The rear roof section of an enclosed baggage vehicle; 60 a year, painted silver, outdoors all year.

Datum: x from the middle, y rearward from the front axle, z up.

- Panes below: outside at x = ±822 and y = 2,700, corners of radius 160, top edge z = 1,576. The roof's sides should end flush with them.
- Steel hoop inside: outer faces x = ±813 and y = 2,691, top z = 1,602.
- Three steel purlins, 26 wide, at x = -430, 0 and 430, from y = 775 to 2,540. Their tops are at z = 1,705 at y = 770 and fall 46 over 1,930.
- Keep about 4 mm to all steel for a joint.
- Front roof: ends at y = 766; leave an 8 mm joint. Its section there has corners at x = ±819, z = 1,632 and x = ±730, z = 1,712.
- Rain must run off.

A shell 1.9 m long with rounded corners, 60 times a year, points to vacuum forming: one single-sided tool and no press. ASA keeps its strength in the sun and takes paint. The wall is 3.2 mm.

The section at the front matches the neighbouring roof. From there the crown falls 46 mm to the tail, parallel to the purlins and 4 mm clear of them, so rain runs off at 2.4 %. The sides lean in by 2.5 mm over their first 54 mm at the front and 44 mm at the tail, which frees the shell from its tool, and 35 mm radii soften the upper edges, over which the sheet is drawn.

The rim hangs 24 mm below the hoop's top and stops 2 mm above the panes, half a millimetre inside their outer face.

Over 40 K the plastic grows more than steel by 0.96 m x 78e-6 x 40 = 3 mm at each end. An elastic joint 4 mm thick can follow that; tight screws could not.

The model, in build123d:

```python
"""Rear roof."""

import math
from build123d import *

SKIN, SKIRT = 3.2, 10  # wall of the formed panels; how far their tools run on under the rim
TAIL_Y = 2700
GLASS_X = 822
GLASS_T = 5
GLASS_Y = -60
FRONT_R, REAR_R = 190, 160  # corners in plan
ROOF_Z, ROOF_SEAM_Y, ROOF_JOINT, ROOF_R = 1578, 770, 8, 35  # the roof is formed in two sections, with a sealed joint between them
ROOF_KNEE, ROOF_TOP, ROOF_FALL = 1632, 1712, (10, 46)  # knee and top sink so much toward the tail
ROOF_DRAFT, ROOF_LIP = {"front": 3, "rear": 2.5}, 1.3  # the lip leans in so far, and its rim stands so far outside the panes' inner face
ROOF_X = GLASS_X - GLASS_T + ROOF_LIP + SKIN
BEVEL_FRONT, BEVEL_REAR, BEVEL_STEP_Y = 62, 92, (610, 700)
EX = Vector(1, 0, 0)
EZ = Vector(0, 0, 1)
CUT = Mode.SUBTRACT


def legs(points, k):
    """Unit vectors into and out of corner k, and the angle by which the line turns left there."""
    a, b, c = (Vector(*points[(k + i) % len(points)][:2]) for i in (-1, 0, 1))
    into, out = (b - a).normalized(), (c - b).normalized()
    return into, out, math.atan2(into.cross(out).Z, into.dot(out))


def outline(points):
    """The face within corners (u, v) or (u, v, radius)."""
    corners = []
    for k, p in enumerate(points):
        into, out, turn = legs(points, k)
        at, r = Vector(*p[:2]), p[2] if len(p) > 2 else 0
        run = r * math.tan(abs(turn) / 2)
        middle = at + (out - into).normalized() * (r / math.cos(turn / 2) - r) if run else None
        corners.append((at - into * run, middle, at + out * run))
    edges = []
    for (start, middle, end), after in zip(corners, corners[1:] + corners[:1]):
        if middle:
            edges.append(Edge.make_three_point_arc(start, middle, end))
        if (after[0] - end).length > 1e-6:
            edges.append(Edge.make_line(end, after[0]))
    return Face(Wire(edges))


def inset(points, d, closed=True):
    """The corners of a line that runs d to the left of this one."""
    moved = []
    for k, p in enumerate(points):
        into, out, turn = legs(points, k)
        if not closed and k in (0, len(points) - 1):
            into, out, turn = (out, out, 0) if k == 0 else (into, into, 0)
        at = Vector(*p[:2]) + EZ.cross(into + out).normalized() * (d / math.cos(turn / 2))
        moved.append((at.X, at.Y, max(p[2] - d * math.copysign(1, turn), 0) if len(p) > 2 and p[2] else 0))
    return moved


def rectangle(u0, u1, v0, v1, r=0):
    return [(u0, v0, r), (u1, v0, r), (u1, v1, r), (u0, v1, r)]


def slab(points, low, high, plane=Plane.XY, mode=Mode.ADD):
    extrude(plane.offset(low) * outline(points), high - low, dir=plane.z_dir, mode=mode)


def block(x0, x1, y0, y1, z0, z1, r=0, mode=Mode.ADD):
    slab(rectangle(x0, x1, y0, y1, r), z0, z1, mode=mode)


def lofted(sections, mode=Mode.ADD):
    add(Solid.make_loft([s.outer_wire() if isinstance(s, Face) else s for s in sections], ruled=True), mode=mode)


def rings(part, low, high):
    """The edges that run round a loft between two heights."""
    return [e for e in part.edges() if low < e.center().Z < high and abs((e @ 1 - e @ 0).Z) < e.length / 10]


def eased(section):
    """A section of the front roof, with the step of the bevel at the pillar drawn as an S."""
    bend = lambda a, b: Edge.make_bezier(a, (a.X, (a.Y + b.Y) / 2), (b.X, (a.Y + b.Y) / 2), b)
    return Face(Wire([bend(e @ 0, e @ 1) if BEVEL_STEP_Y[0] < e.center().Y < BEVEL_STEP_Y[1] else e for e in section.outer_wire().edges()]))


def roof_form(end, wall):
    """A roof section, its rim on z = 0; each runs on past the seam."""
    x, deep, bevel = ROOF_X, SKIRT if wall else 0, BEVEL_FRONT if end == "front" else BEVEL_REAR
    lean = math.atan2(bevel, ROOF_TOP - ROOF_KNEE - (ROOF_FALL[1] - ROOF_FALL[0]) / 2 * (end == "rear"))
    grow, knee, top = x - GLASS_X, ROOF_KNEE - ROOF_Z - wall * math.tan(lean / 2), ROOF_TOP - ROOF_Z - wall
    if end == "front":
        (y0, y1), past, falls = BEVEL_STEP_Y, ROOF_SEAM_Y + 230, (0, 0)
        plan = lambda s: [(x, GLASS_Y - grow, FRONT_R + grow), (x, y0), (x - s, y1), (x - s, past, 110), (s - x, past, 110), (s - x, y1), (-x, y0), (-x, GLASS_Y - grow, FRONT_R + grow)]
        rims, crown = plan(0), plan(BEVEL_REAR - BEVEL_FRONT)
    else:
        past, falls = ROOF_SEAM_Y - 230, ROOF_FALL
        rims = crown = [(x, past, 110), (x, TAIL_Y + grow, REAR_R + grow), (-x, TAIL_Y + grow, REAR_R + grow), (-x, past, 110)]
    level = lambda z, fall: Plane((0, ROOF_SEAM_Y, z), x_dir=EX, z_dir=(0, fall / (TAIL_Y - ROOF_SEAM_Y), 1)).location * Pos(0, -ROOF_SEAM_Y)
    sections = [(Pos(0, 0, -deep), outline(inset(rims, wall - ROOF_DRAFT[end] * deep / (ROOF_KNEE - ROOF_Z)))), (level(knee, falls[0]), outline(inset(rims, wall + ROOF_DRAFT[end]))),
                (level(top, falls[1]), outline(inset(crown, bevel + wall * math.tan(math.pi / 4 - lean / 2))))]
    with BuildPart() as form:
        lofted([place * (eased(face) if end == "front" else face) for place, face in sections])
        fillet(rings(form.part, 10, 200), ROOF_R - wall)
    return form.part


with BuildPart() as roof:
    add(roof_form("rear", 0))
    add(roof_form("rear", SKIN), mode=CUT)
    block(-900, 900, 300, ROOF_SEAM_Y + ROOF_JOINT / 2, -1, 200, mode=CUT)

result = roof.part
```
